This part closes the cylinder of a pneumatic gripper and is the face that bolts to the robot's adapter plate. Taking the centre of the adapter face as datum, the cylinder body starts at z = 24 with an oval bore of 155 x 80 mm at 7 bar; its piston lands here with 7.2 kN, and the piston's screw head stands 3 mm below it. The body has M10 threads at (±47, ±52) for holding this part and at (±86, ±52) for the adapter's screws, 6 mm pin holes at (±90, 28), and air ways at (−63, −47), (66, −37) and (−63, 47), of which the second must feed the bore and all three should also be reachable from the adapter. The adapter brings 8 mm dowels at (±90, −28). Magnetic switches slide into the body's sides at x = ±16. Inductive switches stand in its ends at (±100.5, 0), and their plugs, up to 11 mm across, need room past this part. We need 300 a year, for oily surroundings.

A flat plate with pockets on both faces suits milling in two set-ups, and 7075-T6 keeps it light; it is black anodised.

The piston stops on a rim 5 mm wide. Inside it a relief 5 deep clears the screw head by 2 mm and lets air act on most of the piston at once. A 6 mm channel joins the relief to the way at (66, −37). One O-ring groove, 3.2 wide and 1.9 deep, follows the bore and squares off at that end to take in the air way, so the way needs no seal of its own.

Pressure inside the seal lifts the plate with about 9.2 kN, or 2.3 kN for each of four M10 screws. Their heads lie in notches 10.5 deep, below the adapter face. Recesses 41 wide and 12 deep let the magnetic switches slide in. At the ends, recesses 28 wide and 6 deep reach in to x = ±94 and clear the inductive switches' plugs, which reach to ±95, by 1 mm. The three adapter ports are M6 with O-ring counterbores, so they can be plugged.

The part in FreeCAD (millimetres):

```python
"""Cap."""

import math

import FreeCAD as App
import Part
from FreeCAD import Vector

WIDTH = 124
BASE_L = 200
CAP_H = 24
EDGE = 0.5  # broken edges and lead-ins
GROOVE_DEPTH = 12
RECESS_W, RECESS_R = 41, 4  # in the sides, where the magnetic switches slide into the body
END_RECESS = 6  # in the cap, for the inductive switches' plugs
THREADS = {"M4": (4, 0.7, 3.3), "M5": (5, 0.8, 4.2), "M6": (6, 1, 5), "M8": (8, 1.25, 6.8), "M10": (10, 1.5, 8.5), "M12": (12, 1.75, 10.2), "G1/4": (13.16, 1.337, 11.8)}
SCREW_Y = 52
CAP_SCREW_X, NOTCH_W, NOTCH_DEPTH = 47, 20, 10.5
M10_HOLE = 10.5
MOUNT_X = 86
CAP_PIN_D = 6
PIN_HOLE_DEPTH = 12
PIN_PRESS = 0.02
CAP_PINS = [(-90, 28), (90, 28)]
DOWEL_D = 8  # H7, for the adapter plate
DOWELS = [(x, -y) for x, y in CAP_PINS]
CAP_SCREWS = [(x, y) for y in (-SCREW_Y, SCREW_Y) for x in (-CAP_SCREW_X, CAP_SCREW_X)]
MOUNTS = [(x, y) for y in (-SCREW_Y, SCREW_Y) for x in (-MOUNT_X, MOUNT_X)]
BORE_L = 155
BORE_W = 80
RELIEF_RIM, RELIEF_DEPTH = 5, 5  # the piston stops on the rim when closed
CAP_GLAND = 1.9
CAP_GLAND_W = 3.2
CAP_SEAL_OUT = 3.4
CAP_SEAL_R = 10
PORT_X = 63
AIR_D = 5
AIR_Y = 47
CLOSE_WAY, OPEN_WAY, PURGE_WAY = (-PORT_X, -AIR_Y), (66, -37), (-PORT_X, AIR_Y)
CHANNEL_W = 6  # from the open way to the relief
RING_SEAT_D = 11
RING_SEAT_DEPTH = 1.5
MANIFOLD_THREAD = 8
HOLDER_W = 28


def above(z, points):
    """Places on a face that looks up."""
    return [(Vector(x, y, z), Vector(0, 0, -1)) for x, y in points]


def below(z, points):
    """Places on a face that looks down."""
    return [(Vector(x, y, z), Vector(0, 0, 1)) for x, y in points]


def hole(part, places, d, depth, lead=EDGE):
    """The part with a hole and its lead-in at each of the places."""
    for point, direction in places:
        part = part.cut(Part.makeCylinder(d / 2, depth, point, direction))
        if lead:
            part = part.cut(Part.makeCone(d / 2 + lead, d / 2, lead, point, direction))
    return part


def two_radii(length, width, left, right):
    """A rectangle with one corner radius at its -x end and another at its +x end."""
    x, y = length / 2, width / 2
    curves = []
    # counterclockwise: the lower side and the +x end, then the upper side and the -x end
    for end, r, other in ((1, right, left), (-1, left, right)):
        start = Vector(end * (x - r), -end * y, 0)
        stop = Vector(end * (x - r), end * y, 0)
        curves.append(Part.LineSegment(Vector(end * (other - x), -end * y, 0), start))
        if y - r > 1e-6:
            m = r * (1 - math.sqrt(0.5))
            a = Vector(end * x, -end * (y - r), 0)
            b = Vector(end * x, end * (y - r), 0)
            curves.append(Part.Arc(start, Vector(end * (x - m), -end * (y - m), 0), a))
            curves.append(Part.LineSegment(a, b))
            curves.append(Part.Arc(b, Vector(end * (x - m), end * (y - m), 0), stop))
        else:
            # the two corners meet in a half circle
            curves.append(Part.Arc(start, Vector(end * x, 0, 0), stop))
    return Part.Face(Part.Wire([c.toShape() for c in curves]))


def cap_seal_outline(grow=0.0):
    """The cap seal follows the bore, and squares off at one end to take in the open way."""
    out = CAP_SEAL_OUT + grow
    return two_radii(BORE_L + 2 * out, BORE_W + 2 * out, BORE_W / 2 + out, CAP_SEAL_R + grow)


def prism(profile, x, y, z, height, angle=0):
    """A profile turned about z, put in its place and extruded along z."""
    profile.Placement = App.Placement(Vector(x, y, z), App.Rotation(Vector(0, 0, 1), angle))
    return profile.extrude(Vector(0, 0, height))


cap = Part.makeBox(BASE_L, WIDTH, CAP_H, Vector(-BASE_L / 2, -WIDTH / 2, 0))
for side in (-1, 1):
    recess = two_radii(RECESS_W, 2 * GROOVE_DEPTH, RECESS_R, RECESS_R)
    cap = cap.cut(prism(recess, 0, side * WIDTH / 2, 0, CAP_H))
    recess = two_radii(2 * END_RECESS, HOLDER_W, RECESS_R, RECESS_R)
    cap = cap.cut(prism(recess, side * BASE_L / 2, 0, 0, CAP_H))
# all edges of the bottom and top faces
cap = cap.makeChamfer(EDGE, [e for e in cap.Edges if abs(e.CenterOfMass.z - CAP_H / 2) > CAP_H / 4])

# notches for the screw heads
for x in (-CAP_SCREW_X, CAP_SCREW_X):
    for y in (-WIDTH / 2, WIDTH / 2):
        notch = two_radii(WIDTH - 2 * SCREW_Y + NOTCH_W, NOTCH_W, NOTCH_W / 2, NOTCH_W / 2)
        cap = cap.cut(prism(notch, x, y, 0, NOTCH_DEPTH, 90))

# air relief under the piston, and its channel
relief_w = BORE_W - 2 * RELIEF_RIM
relief = prism(
    two_radii(BORE_L - 2 * RELIEF_RIM, relief_w, relief_w / 2, relief_w / 2),
    0, 0, CAP_H - RELIEF_DEPTH, RELIEF_DEPTH,
)
channel = prism(
    two_radii(-OPEN_WAY[1] + CHANNEL_W, CHANNEL_W, CHANNEL_W / 2, CHANNEL_W / 2),
    OPEN_WAY[0], OPEN_WAY[1] / 2, CAP_H - RELIEF_DEPTH, RELIEF_DEPTH, 90,
)
cap = cap.cut(relief.fuse(channel).removeSplitter())

# seal groove
outer, inner = cap_seal_outline(CAP_GLAND_W / 2), cap_seal_outline(-CAP_GLAND_W / 2)
groove = prism(outer, 0, 0, CAP_H - CAP_GLAND, CAP_GLAND).cut(
    prism(inner, 0, 0, CAP_H - CAP_GLAND, CAP_GLAND)
)
cap = cap.cut(groove)

cap = hole(cap, above(CAP_H, CAP_SCREWS), M10_HOLE, CAP_H, 0)
cap = hole(cap, above(CAP_H, CAP_PINS), CAP_PIN_D - PIN_PRESS, PIN_HOLE_DEPTH)
cap = hole(cap, above(CAP_H, [CLOSE_WAY, PURGE_WAY]), RING_SEAT_D, RING_SEAT_DEPTH, 0)

# manifold ports
ports = below(0, [CLOSE_WAY, OPEN_WAY, PURGE_WAY])
cap = hole(cap, ports, RING_SEAT_D, RING_SEAT_DEPTH, 0)
cap = hole(cap, ports, THREADS["M6"][0], RING_SEAT_DEPTH + MANIFOLD_THREAD, 0)
cap = hole(cap, ports, AIR_D, CAP_H, 0)

cap = hole(cap, below(0, DOWELS), DOWEL_D, PIN_HOLE_DEPTH)
cap = hole(cap, below(0, MOUNTS), M10_HOLE, CAP_H)

result = cap.removeSplitter()
Part.show(result)
```
